A robot cell's fence turns a right angle at its two front corners. This part stands in the corner and holds a mesh panel on either side.

- It stands on a 12 thick steel foot, welded on; the fence's top is 2,250 above the floor.
- Panels hang on sheet-metal clamps that lie on the two outer faces, on their middle lines, 515 and 1,980 above the floor. Each clamp has one 7 mm hole and is 2 thick.
- The clamps are laid out for a corner 60 wide in both directions.
- Fitters work from outside; the inside can't be reached.
- A person may push with 300 N at 1.5 m.
- Painted, indoors. 300 a year.

Both fence runs load the corner alike, so a square tube fits: 60 x 60 x 2, in S235 that welds to its foot.

The push gives 300 x 1.5 = 450 Nm at the floor. Over the tube's 8,380 mm³ that is 54 MPa, well below yield. The length is 2,250 less the 12 mm foot, 2,238.

With no way to hold a nut inside, the clamps are fixed by thread-forming screws. Each of the two outer faces gets a 5 mm pilot hole at both clamp heights, for a 6.3 screw that forms its thread in the 2 mm wall. The post is sawn and drilled from two sides, with no other work.

The part in CadQuery (millimetres):

```python
"""Corner post."""

import cadquery as cq

FENCE_H = 2250
FENCE_CLAMPS = (515, 1980)
POST_DEEP, POST_WALL, POST_R = 60, 2, 4  # a corner post is square
POST_FOOT_T = 12
CLAMP_PILOT = 5
CORNER_PILOTS = [(0, z) for z in FENCE_CLAMPS]


def bar(w, h, r, long, start=0):
    """A length of solid bar along z, with rounded corners."""
    return (
        cq.Workplane("XY", origin=(0, 0, start))
        .rect(w, h)
        .extrude(long)
        .edges("|Z")
        .fillet(r)
    )


def tube(w, h, wall, r, long, start=0):
    """A sawn length of box section along z."""
    return bar(w, h, r, long, start).cut(
        bar(w - 2 * wall, h - 2 * wall, r - wall, long, start)
    )


result = tube(POST_DEEP, POST_DEEP, POST_WALL, POST_R, FENCE_H - POST_FOOT_T, start=POST_FOOT_T)

for plane, origin in (
    ("XZ", (0, -POST_DEEP / 2, 0)),
    ("YZ", (POST_DEEP / 2, 0, 0)),
):
    pilots = (
        cq.Workplane(plane, origin=origin)
        .pushPoints(CORNER_PILOTS)
        .circle(CLAMP_PILOT / 2)
        .extrude(-POST_WALL)
    )
    result = result.cut(pilots)
```
